An air bearing pad needs its body; we use 144 a year. Datum: the running face, on the pad's axis.

A porous graphite disc, 74 mm across and 5 mm thick, is bonded in with its outer face at z 0 and must stand 0.5 mm proud of the body. It wants air at 5.5 bar spread over its back. The feed is a push-in fitting with an M5 thread 4 mm long, entering from the side at z 11 and needing a flat seat. The pad is carried by a 16 mm ball centred at z 17, on which it must tilt freely. The ball is kept in by a plate, 36 mm across, that lies on the body at z 18 with two M3 screws at x ± 13.5, reaching 6 mm in. The ball presses with up to 950 N. After bonding, the whole pad is lapped flat.

Nearly everything here is round, so the body is turned from 6061 bar, 80 mm across, and then milled for the flat and the side holes. It is anodised.

The recess is 74.1 mm wide, which leaves room for the glue and a rim of about 3 mm. Behind the disc two ring grooves, 4 mm wide and 1 mm deep at radii 28 and 16, spread the air. One passage drilled from the M5 port passes above both, and a 2 mm hole drops into each.

The ball sits in the 118° cone that a 17 mm drill leaves. The drilled wall stands 0.5 mm clear of the ball, which bears only on a ring about 8 mm across. Below that ring there is 5 mm of metal to the disc, so the load doesn't press on the graphite at one point. The M3 threads lie at right angles to the air passage and miss it.

CAD program (CadQuery, mm):

```python
"""Small pad body."""

import math
import cadquery as cq

BOND = 0.1  # room for the epoxy round the graphite disc, on the diameter
SMALL_PAD, PAD_PORT_Z = 80, 11
PAD_T = 18
CARBON_T, CARBON_PROUD, CARBON_RIM = 5, 0.5, 3
PLENUM_W, PLENUM_T, PLENUM_PITCH = 4, 1, 12  # ring grooves behind a porous face
BALL_D = 16
BALL_SUNK = 1
SEAT_D = 17  # the ball stands clear of this hole's wall, and bears on a ring in its 118 degree cone
RETAINER_T = 4
PITCH = {3: 0.5, 5: 0.8}  # of the metric threads
POINT, LEAD_IN = 0.5 / math.tan(math.radians(59)), 1  # a 118 degree drill's point, in diameters; chamfer of turned ends
SEAT_DEPTH = BALL_SUNK + math.hypot(BALL_D / 2, POINT * BALL_D) - POINT * SEAT_D  # of a ball seat's wall
RETAINER_SCREW_D, RETAINER_SCREW_LENGTH, RETAINER_SCREW_SPACING = 3, 10, 27


def turned(points):
    """A hole's solid, from its half section in x and z."""
    return cq.Workplane("XZ").polyline(points).close().revolve(360, (0, 0, 0), (0, 1, 0))


def drill(d, depth):
    """A blind hole that ends in the drill's point."""
    return turned([(0, 0), (d / 2, 0), (d / 2, -depth), (0, -depth - POINT * d)])


def core(d):
    """The tapping drill."""
    return math.ceil(round(10 * (d - PITCH[d]), 3)) / 10


def tap(d, depth, drilled):
    """A blind thread, with the core drill run on past it."""
    c = core(d)
    return turned([(0, 0), (d / 2, 0), (d / 2, -depth), (c / 2, -depth), (c / 2, -drilled), (0, -drilled - POINT * c)])


d = SMALL_PAD
port_y = d / 2 - 1
plenum_radii = range(d // 2 - PLENUM_PITCH, PLENUM_PITCH, -PLENUM_PITCH)

body = (
    cq.Workplane("XY", origin=(0, 0, CARBON_PROUD))
    .circle(d / 2)
    .extrude(PAD_T - CARBON_PROUD)
    .faces(">Z")
    .edges()
    .chamfer(LEAD_IN)
)

# recess for the carbon, and the plenum grooves behind it
body = body.cut(cq.Workplane("XY").circle((d - 2 * CARBON_RIM + BOND) / 2).extrude(CARBON_T))
for r in plenum_radii:
    groove = (
        cq.Workplane("XZ")
        .moveTo(r, CARBON_T)
        .rect(PLENUM_W, 2 * PLENUM_T)
        .revolve(360, (0, 0, 0), (0, 1, 0))
    )
    body = body.cut(groove)

# ball seat
body = body.cut(drill(SEAT_D, SEAT_DEPTH).translate((0, 0, PAD_T)))

# flat for the fitting
body = body.cut(
    cq.Workplane("XY", origin=(0, port_y, 0)).box(d, d - port_y, PAD_T, centered=(True, False, False))
)

# M5 thread for a push-in fitting, and the passage behind it
port = tap(5, 6, d / 2 - min(plenum_radii) + 1)
body = body.cut(port.rotate((0, 0, 0), (1, 0, 0), -90).translate((0, port_y, PAD_PORT_Z)))

# passages from the grooves up to the port
body = body.cut(
    cq.Workplane("XY", origin=(0, 0, CARBON_T))
    .pushPoints([(0, r) for r in plenum_radii])
    .circle(2 / 2)
    .extrude(PAD_PORT_Z - CARBON_T)
)

# threads for the retainer's screws
thread_depth = math.ceil(RETAINER_SCREW_LENGTH - RETAINER_T + 1.5 * PITCH[RETAINER_SCREW_D])
thread = tap(RETAINER_SCREW_D, thread_depth, thread_depth + math.ceil(2 * PITCH[RETAINER_SCREW_D]))
for x in (-RETAINER_SCREW_SPACING / 2, RETAINER_SCREW_SPACING / 2):
    body = body.cut(thread.translate((x, 0, PAD_T)))

result = body
```
